Inside a robot bird's thighs, one piece joins two legs to the upright frame. Heights are measured along the legs from the foot plate.

- Legs: 20 mm tubes, 66 mm apart, tops at 77. An M6 bolt inside each ends at 94.8 and pulls the tube tight.
- Frame: two parallel plates, 33 mm between their inner faces, 26 mm wide at the foot, starting at 97. Each is held by M5 screws at 6 mm behind centre, height 103, and 6 mm ahead, height 115. It is located by 4 mm dowels at the mirrored places.
- Cable: 6 mm, coming up midway between the legs through an M12 x 1.5 gland with 8 mm of thread.

The shell leaves 100 mm across. A gust of 90 N acts sideways at about 200. It gets damp in there. Make 60 a year.

The piece is an upside-down T: a bar 92 mm wide across the legs, and a 33 mm tongue that fills the gap between the frame plates. I mill it from one 6061-T6 block, so that leg seats, threads and dowel holes keep their places without welding.

The bar runs from 72 to 96. Its underside has seats of 20.2 mm, 5 mm deep, which hold the tubes sideways. Above them 19 mm of M6 thread remains, and the bolt uses 17.8. Bending does not govern: 273 N from a leg, 16.5 mm outside the tongue, on a section of 26 by 24 mm is about 2 MPa.

The tongue goes up to 122 and takes both rows of screws and dowels. The side threads are 9.5 mm deep and stop nearly 4 mm short of the 8 mm cable way. The gland's thread is 11 mm deep from below.

The model, in build123d:

```python
"""Leg block."""

from build123d import *

UP = (Align.CENTER, Align.CENTER, Align.MIN)
LEFT, RIGHT = SIDES = 1, -1
LEG_Y = 33
LEG_L = 77
LEG_SEAT = 20.2
INNER = 16.5
BLOCK_L, BLOCK_W, BLOCK_LOW, BLOCK_TOP, TONGUE_TOP = 26, 92, 72, 96, 122
BLOCK_SCREWS, CABLE_WAY, GLAND_DEEP, SIDE_TAP = [(-6, 103), (6, 115)], 8, 11, 9.5
DOWEL = (4, 8)
DOWEL_DEEP = 5
BLOCK_DOWELS = [(-x, z) for x, z in BLOCK_SCREWS]
PIN_PRESS = 0.02


def facing(origin, z, x=None):
    return Location(Plane(origin, x_dir=x, z_dir=z))


def across(xz, y, side):
    """A place on one side of the bird, with z pointing outward."""
    return facing((xz[0], side * y, xz[1]), (0, side, 0), (1, 0, 0))


FLIP = Rot(180, 0, 0)

with BuildPart() as block:
    with Locations((0, 0, BLOCK_LOW)):
        Box(BLOCK_L, BLOCK_W, BLOCK_TOP - BLOCK_LOW, align=UP)
        Box(BLOCK_L, 2 * INNER, TONGUE_TOP - BLOCK_LOW, align=UP)
    with Locations(*[Pos(0, s * LEG_Y, BLOCK_LOW) * FLIP for s in SIDES]):
        Hole(LEG_SEAT / 2, LEG_L - BLOCK_LOW)
        Hole(3, BLOCK_TOP - BLOCK_LOW)
    chamfer(block.faces().sort_by(Axis.Z)[0].edges().filter_by(GeomType.CIRCLE), 0.5)
    with Locations(Pos(0, 0, BLOCK_LOW) * FLIP):
        CounterBoreHole(CABLE_WAY / 2, 6, GLAND_DEEP, TONGUE_TOP - BLOCK_LOW)
    with Locations(*[across(xz, INNER, s) for s in SIDES for xz in BLOCK_SCREWS]):
        Hole(2.5, SIDE_TAP)
    with Locations(*[across(xz, INNER, s) for s in SIDES for xz in BLOCK_DOWELS]):
        Hole((DOWEL[0] - PIN_PRESS) / 2, DOWEL_DEEP)

result = block.part
```
